At the top of a robot's thigh, this part connects the motor that turns the leg to the two side plates that form the thigh. Two per robot, 100 a year.

Datum: centre of the motor's output face, which looks down.

- **Motor output:** 24 mm pilot, six M6 threads on a 54 mm circle, a 5 mm dowel at the rear, hollow centre.
- **Side plates:** 8 mm thick, inner faces at x ±44.5. Each has four M6 clearance holes at y ±8 and ±19, and 6 mm dowel holes at y ±30, all 6.5 mm below the datum.
- **Knee motor:** its barrel passes 14 mm below the datum. Nothing may reach it.
- **Cable:** two 3 mm cores leave the motor's centre and must get out to the front.

Worst loads: 450 N m about x in a kick, 220 N m about y and z, and 1.5 kN along the leg on landing.

There are only 14 mm between the two motors, so the hub is a 13 mm plate of 7075, 89 x 72 mm. It is milled flat, then stood on end to drill, tap and ream its sides.

The motor's screws come from below and must not stand proud, so their heads are sunk 6.5 mm and clamp the other 6.5. The 450 N m pulls the worst of them with 2 x 450 / (6 x 0.027) = 5.6 kN, which suits an M6 of grade 12.9.

At the sides the same moment tries to turn the plates. Dowels 60 mm apart take it: 450 / (2 x 0.06) = 3.75 kN each, or 133 MPa of shear in a 6 mm pin. The M6 screws between them clamp the plates and have 3.5 mm of metal above and below.

A groove 10 mm wide and 7 deep in the underside leads the cable from the centre to the front edge.

The model, in build123d:

```python
"""Thigh hub. Joins the thigh's two side plates under the motor that turns the leg.

The origin is on the hip joint, 120 mm above the motor's output face, which is thus at z = -120; y points to the rear, z up.
"""

import math
from typing import NamedTuple
from build123d import *

CUT = Mode.SUBTRACT
X, Y, Z = Vector(1, 0, 0), Vector(0, 1, 0), Vector(0, 0, 1)


def sin(degrees):
    return math.sin(math.radians(degrees))


def cos(degrees):
    return math.cos(math.radians(degrees))


def seat(at, out, across=None):
    """A place on a face: its z points out of the face, its y along across."""
    out = Vector(out).normalized()
    across = Vector(across) if across else Z if abs(out.Z) < 0.9 else Y
    return Location(Plane(Vector(at), across.cross(out), out))


PRESS = 0.02
PITCH = {2: 0.4, 2.5: 0.45, 3: 0.5, 4: 0.7, 5: 0.8, 6: 1.0, 8: 1.25}
CLEAR = {2: 2.4, 2.5: 2.9, 3: 3.4, 4: 4.5, 5: 5.5, 6: 6.6, 8: 9}
HEAD_ROOM = {2: 4.4, 2.5: 5.2, 3: 6.2, 4: 7.8, 5: 9.8, 6: 10.8}
CAP, BUTTON, SUNK = "ISO4762", "ISO7380", "ISO10642"
HEADS = {  # diameter, height, key
    CAP: {2: (3.8, 2, 1.5), 2.5: (4.5, 2.5, 2), 3: (5.5, 3, 2.5), 4: (7, 4, 3), 5: (8.5, 5, 4), 6: (10, 6, 5), 8: (13, 8, 6)},
    BUTTON: {2.5: (4.7, 1.4, 1.5), 3: (5.7, 1.65, 2), 4: (7.6, 2.2, 2.5), 5: (9.5, 2.75, 3), 6: (10.5, 3.3, 4), 8: (14, 4.4, 5)},
    SUNK: {3: (6.72, 1.86, 2), 4: (8.96, 2.48, 2.5), 5: (11.2, 3.1, 3), 6: (13.44, 3.72, 4)},
}
BEARINGS = {6801: (12, 21, 5, 14.9), 6802: (15, 24, 5, 17.9), 6803: (17, 26, 5, 19.9)}  # bore, outside, width, shoulder of the inner ring
DOWEL = 6


class Module(NamedTuple):
    """A joint module. Its output face is z = 0; the rear face, at -length, has the same pilot, dowel and screw circle."""
    name: str
    d: float
    length: float
    gear: float  # length of the reducer
    stator: float
    air: float  # diameter of the air gap
    flange: float
    race: tuple  # outside and width of the crossed-roller bearing
    circle: float
    screw: float
    screws: int
    pilot: float
    floor: float  # thickness of the cover, tapped through
    tie: float  # the screws that hold cover, housing and reducer together
    ties: int
    tie_circle: float
    tie_length: float
    bearing: int
    nose: tuple  # bore and outside of the reducer's input bearing, which carries the rotor shaft's other end
    board: str
    teeth: tuple  # sun, planets and fixed ring; the planets' second step and the output ring have so many fewer
    ends: float  # how far the windings stand out of the stator's iron
    rated: float
    peak: float
    grams: tuple  # stator, rotor, ring gear, carrier, sun, output bearing

    journal = property(lambda m: BEARINGS[m.bearing][0])
    dowel = property(lambda m: max(m.screw - 1, 2.5))
    angles = property(lambda m: [90 + (k + 0.5) * 360 / m.screws for k in range(m.screws)])
    floor_z = property(lambda m: m.floor - m.length)
    board_z = property(lambda m: m.floor_z + PAD_T)
    hub_z = property(lambda m: m.board_z + 5)
    rim_z = property(lambda m: m.hub_z + 4.5)
    web_z = property(lambda m: m.hub_z + 6)
    stack = property(lambda m: (m.web_z + 0.5, -m.gear - 0.5))
    iron = property(lambda m: (m.stack[0] + m.ends, m.stack[1] - m.ends))
    race_z = property(lambda m: -2 - m.race[1])
    well = property(lambda m: m.circle / 2 - m.screw * 1.2)
    tie_end = property(lambda m: -m.tie_length - m.tie - 0.9)
    rear = property(lambda m: Pos(0, 0, -m.length) * Rot(0, 180, 0))

    @property
    def ratio(self):
        sun, planet, ring, fewer = self.teeth
        return round((1 + ring / sun) / (1 - ring * (planet - fewer) / planet / (ring - fewer)), 1)

    def holes(self, z=0):
        return [Rot(0, 0, a) * Pos(self.circle / 2, 0, z) for a in self.angles]

    def tie_holes(self):
        return [self.rear * Rot(0, 0, (k + 0.5) * 360 / self.ties - 90) * Pos(self.tie_circle / 2, 0, 0) for k in range(self.ties)]

    def board_holes(self):
        return [Pos(0, 0, self.board_z) * at for at in DRIVERS[self.board].screws()]


class Driver(NamedTuple):
    """A round driver board. The harness plugs into a socket on its underside; the stator's three pins plug into its rim."""
    d: float
    hole: float
    spread: float  # radius of its two screws
    turn: float
    screw: float
    pin_r: float
    pin: float  # plated holes for the stator's pins
    socket: tuple  # width, length, distance from the axis, height with its plug
    pole: float  # plated holes for the socket's supply poles
    core: float
    amps: float

    def screws(self):
        return [Rot(0, 0, self.turn) * Pos(s * self.spread, 0, 0) for s in (1, -1)]

    def pins(self):
        return [Rot(0, 0, a) * Pos(self.pin_r, 0, 0) for a in PHASE_ANGLES]

    def poles(self):
        w, length, r, _ = self.socket
        return {"VBUS": (w / 4, -r - length / 5), "GND": (-w / 4, -r - length / 5), "CANH": (w / 5, length / 4 - r), "CANL": (-w / 5, length / 4 - r)}


B = Module("B", 92, 60, 20, 76, 60, 68, (88, 10), 54, 6, 6, 24, 9, 4, 6, 83, 40, 6803, (15, 24), "Leg", (33, 42, 117, 5), 3, 75, 220, (180, 145, 210, 360, 9, 185))
LEG_CORE, ARM_CORE = 3, 1.9  # PTFE cores of 4 and 1.5 mm2
DRIVERS = {"Leg": Driver(72, 18, 31, 10, 2.5, 32.8, 2, (11, 12, 28, 9.2), 2, LEG_CORE, 22),
           "Arm": Driver(56, 16, 24, 10, 2.5, 25.3, 1.5, (8, 9, 21.5, 6.7), 1, ARM_CORE, 9),
           "Neck": Driver(35, 13, 14, 0, 2, 15.55, 0.7, (6, 7.5, 12.5, 5.7), 0.7, 0.9, 2.5)}
PAD_T = 0.5
PHASE_ANGLES = (35, 90, 145)


class Bracket(NamedTuple):
    """A milled angle between two modules: an ear on one, about x, and a round foot on the other, about z."""
    place: Location
    hinge: Module
    stem: Module
    inner: float  # x of the ear's inner face
    thick: float
    ear_r: float
    top: float  # from the hinge axis down to the foot's top
    web: float
    drop: float  # from the hinge axis down to the foot's face
    foot_r: float
    y: float = 0
    x: float = 0

    own_ear = property(lambda b: seat((b.inner, 0, 0), X, (0, -b.y, b.top)))
    own_foot = property(lambda b: seat((b.x, b.y, -b.drop), Z, -X))
    ear = property(lambda b: b.place * b.own_ear)
    foot = property(lambda b: b.place * b.own_foot)
    grip = property(lambda b: b.drop - b.top)
    clamp = property(lambda b: b.grip if b.grip < 50 else 24)  # in a long foot the screws lie in counterbores


def frame(x_dir, z_dir, at=(0, 0, 0)):
    return Location(Plane(Vector(at), x_dir, z_dir))


THIGH_YOKE = Bracket(frame(-Y, Z), B, B, 30, 14, 35, 52, 8, 60, 35)
HUB_OUT, HUB_T, HUB_X, HUB_Y = seat((0, 0, -THIGH_YOKE.drop - B.length), -Z, Y), 13, 44.5, 36
HUB_SCREWS, HUB_DOWELS = (-19, -8, 8, 19), (-30, 30)
HUB_Z = HUB_OUT.position.Z - HUB_T / 2


def xy(z):
    return Plane.XY.offset(z)


def closed(runs):
    """A face from runs of one point (a corner), two (a chamfer) or three (an arc), joined by lines."""
    edges = []
    for run, after in zip(runs, runs[1:] + runs[:1]):
        if len(run) > 1:
            edges.append(Edge.make_three_point_arc(*run) if len(run) == 3 else Edge.make_line(*run))
        if (after[0] - run[-1]).length > 1e-6:
            edges.append(Edge.make_line(run[-1], after[0]))
    face = Face(Wire(edges))
    return face if face.normal_at().Z > 0 else -face


def outline(*corners):
    """A polygon of corners (u, v) or (u, v, radius); a negative radius is a chamfer."""
    runs, points = [], [Vector(c[0], c[1]) for c in corners]
    for k, (corner, p) in enumerate(zip(corners, points)):
        r = corner[2] if len(corner) > 2 else 0
        a, b = (points[k - 1] - p).normalized(), (points[(k + 1) % len(points)] - p).normalized()
        half = a.get_angle(b) / 2
        reach = r * cos(half) / sin(half) if r > 0 else -r
        crest = [p + (a + b).normalized() * (r / sin(half) - r)] if r > 0 else []
        runs.append([p + a * reach, *crest, p + b * reach] if r else [p])
    return closed(runs)


def panel(u0, u1, v0, v1, r=0):
    return outline((u0, v0, r), (u1, v0, r), (u1, v1, r), (u0, v1, r))


def profile(*corners):
    """The half section (radius, z) of a turned piece."""
    return Plane.XZ * outline(*corners)


def rod(d, z0, z1):
    return Solid.make_cylinder(d / 2, z1 - z0, xy(z0))


def bore(seats, d, z0, z1):
    """Cuts a round hole at each seat, between two heights above it."""
    add([s * rod(d, z0, z1) for s in seats], mode=CUT)


def tapped(seats, d, depth, through=False):
    """Cuts threads under each seat; a blind one has its core drilled two pitches deeper."""
    core, end = (d - PITCH[d]) / 2, -depth - 2 * PITCH[d]
    runout = [(0, -depth)] if through else [(core, -depth), (core, end), (0, end - 0.6 * core)]
    hole = Solid.revolve(profile((0, 0), (d / 2, 0), (d / 2, -depth), *runout), 360, Axis.Z)
    add([s * hole for s in seats], mode=CUT)


def screw_holes(seats, d, grip, head=0, sunk=False):
    """Cuts clearance holes up from each seat through grip, with a counterbore of that height above, or a countersink."""
    r, cone = CLEAR[d] / 2, HEADS[SUNK][d][0] / 2 if sunk else 0
    top = [(r, grip - cone + r), (cone, grip), (0, grip)] if sunk else [(r, grip), (0, grip)]
    if head:
        top = [(r, grip), (HEAD_ROOM[d] / 2, grip), (HEAD_ROOM[d] / 2, grip + head), (0, grip + head)]
    hole = Solid.revolve(profile((0, 0), (r, 0), *top), 360, Axis.Z)
    add([s * hole for s in seats], mode=CUT)


def dowel_holes(seats, depth, tight=False):
    """Cuts reamed holes up from each seat: a dowel is pressed in one piece and slides in the other."""
    bore(seats, DOWEL - PRESS if tight else DOWEL + PRESS, 0, depth)


def module_face(size, at, grip, head=0, sunk=False):
    """Cuts what a link needs to sit on a module: pilot bore, dowel hole and screw circle."""
    bore([at], size.pilot, 0, grip + head)
    bore([at * Pos(0, size.circle / 2, 0)], size.dowel + 0.1, 0, grip + head if grip + head < 15 else 5)
    screw_holes([at * h for h in size.holes()], size.screw, grip, head, sunk)


with BuildPart() as hub:
    extrude(xy(HUB_Z - HUB_T / 2) * panel(-HUB_X, HUB_X, -HUB_Y, HUB_Y, 3), HUB_T)
    module_face(B, HUB_OUT, HUB_T - 6.5, 6.5)
    extrude(xy(HUB_Z - HUB_T / 2) * panel(-5, 5, -HUB_Y - 1, 0), 7, mode=CUT)
    tapped([seat((s * HUB_X, y, HUB_Z), X * s) for s in (1, -1) for y in HUB_SCREWS], 6, 9)
    dowel_holes([seat((s * HUB_X, y, HUB_Z), -X * s) for s in (1, -1) for y in HUB_DOWELS], 9, True)

result = hub.part
```
